Inside the dome of a hand coffee mill, this nut holds the shaft's bearing bush and lets the filling lid turn. Datum: the underside of the dome's sheet, on the shaft axis; sizes count downwards.

- **Bush:** passes through a 12.1 mm hole with an M12 x 1 thread that ends at 8.5 mm. Its collar on the dome's outside is 16 mm across.
- **Lid:** 1 mm sheet, 15.7 mm hole, lies against the dome and must turn freely by hand however tight you are.
- **Wave washer:** bought, 15.8 x 21.8 mm, 1.8 mm high when free, 32 N/mm. It should press the lid up with about 22 N.
- **Spring washer:** 16 mm across, sits at 8.5 mm; stay above it.
- **Filling opening:** begins 13 mm from the axis.

Beans rub past it, so food contact applies. 10,000 a year, tightened once with a spanner.

The nut must clamp the dome hard and leave the lid loose, so it does the two jobs on different faces. A round shoulder, 15.4 mm across, passes through the lid's hole with 0.3 mm of play and bears on the dome. The lid turns on it and is never squeezed by the thread.

The shoulder is 2.1 mm high: 1 mm for the lid and 1.1 mm for the wave washer. That squeezes the washer by 0.7 mm, and 0.7 x 32 = 22 N. A 22 mm seat, 2 mm thick, carries the washer's full width and stays 2 mm inside the filling opening.

Below the seat are 4 mm of hexagon, 17 mm across flats. The whole nut is 8.1 mm high, 0.4 mm clear of the spring's washer.

It is stainless 304, for the beans. Steps that only grow or shrink along the axis suit cold heading, which wastes little metal at 10,000 a year; the thread is tapped afterwards.

The part in OpenSCAD (millimetres):

```openscad
// Bush nut. Its shoulder clamps the dome against the bush's collar and is the pivot of the lid.
//
// z = 0 is the upper face of the seat, 2.1 mm below the underside of the dome's sheet; z points up, toward the dome.

$fn = 96;
eps = 0.01;

LID_T = 1;
THREAD = 12;
LOCK_AF = 17;
LOCK_H = 6;
SEAT_D = 22;
SEAT_H = 2;
PIVOT_D = 15.4;
WAVE_GAP = 1.1;

module lock() {
    translate([0, 0, -LOCK_H])
        cylinder(d = LOCK_AF / cos(30), h = LOCK_H, $fn = 6);
}

// carries the wave washer
module seat() {
    translate([0, 0, -SEAT_H])
        cylinder(d = SEAT_D, h = SEAT_H);
}

module pivot() {
    translate([0, 0, -eps])
        cylinder(d = PIVOT_D, h = LID_T + WAVE_GAP + eps);
}

difference() {
    union() {
        lock();
        seat();
        pivot();
    }
    translate([0, 0, -LOCK_H - eps])
        cylinder(d = THREAD, h = LOCK_H + LID_T + WAVE_GAP + 2 * eps);
}
```
